Inside the sewing machine's head a 10 mm shaft rocks about 9° each way, 4,500 times a minute. An arm on its end has to pass that motion to a ball joint.

Measured from the shaft's axis, the ball's centre must lie 37 mm out. An M4 × 20 screw holds the ball, pointing straight at the shaft; 9 mm of its length is taken up by ball and spacers, and the arm must end 4.5 mm short of the ball's centre. The shaft has a flat 0.4 mm deep, which faces 90° round from the arm. The joint loads the arm sideways with about 50 N, reversing. The arm has to come off for service, and must go back at the same angle. 300 a year.

To return to the same angle, the arm is held by an M5 set screw on the shaft's flat. The hub is 20 mm across on a 10 mm bore, which gives that screw 5 mm of thread.

From the hub the arm tapers to 8 mm and ends 32.5 mm from the axis, which puts the ball at 37 mm. The end is drilled and tapped M4, 13 mm deep along the arm; the screw uses 11 mm.

Everything is 8 mm thick, so one laser-cut outline makes the blank, and a jig places the bore and the two cross holes. Where the arm leaves the hub it is about 12 mm wide: 50 N × 27 mm gives some 7 MPa. Mild steel S235 is ample, as nothing slides on the arm. It is blackened against rust.

CAD program (CadQuery, mm):

```python
"""Spreader arm."""

import cadquery as cq

HUB = 8
ROCK_D = 10
BALL_RISE = 4.5  # from a lever's face to the middle of its ball joint
SPREADER_ARM = 37

end = SPREADER_ARM - BALL_RISE

hub = cq.Workplane("XY").circle(10).extrude(HUB)
lever = (
    cq.Workplane("XY")
    .polyline([(0, -7), (end, -4), (end, 4), (0, 7)])
    .close()
    .extrude(HUB)
)
bore = cq.Workplane("XY").circle(ROCK_D / 2).extrude(HUB)
rod_hole = cq.Workplane("YZ", origin=(end, 0, HUB / 2)).circle(4 / 2).extrude(-13)
set_screw_hole = cq.Workplane("XZ", origin=(0, 0, HUB / 2)).circle(5 / 2).extrude(24)

arm = hub.union(lever).cut(bore).cut(rod_hole).cut(set_screw_hole)

result = arm
```
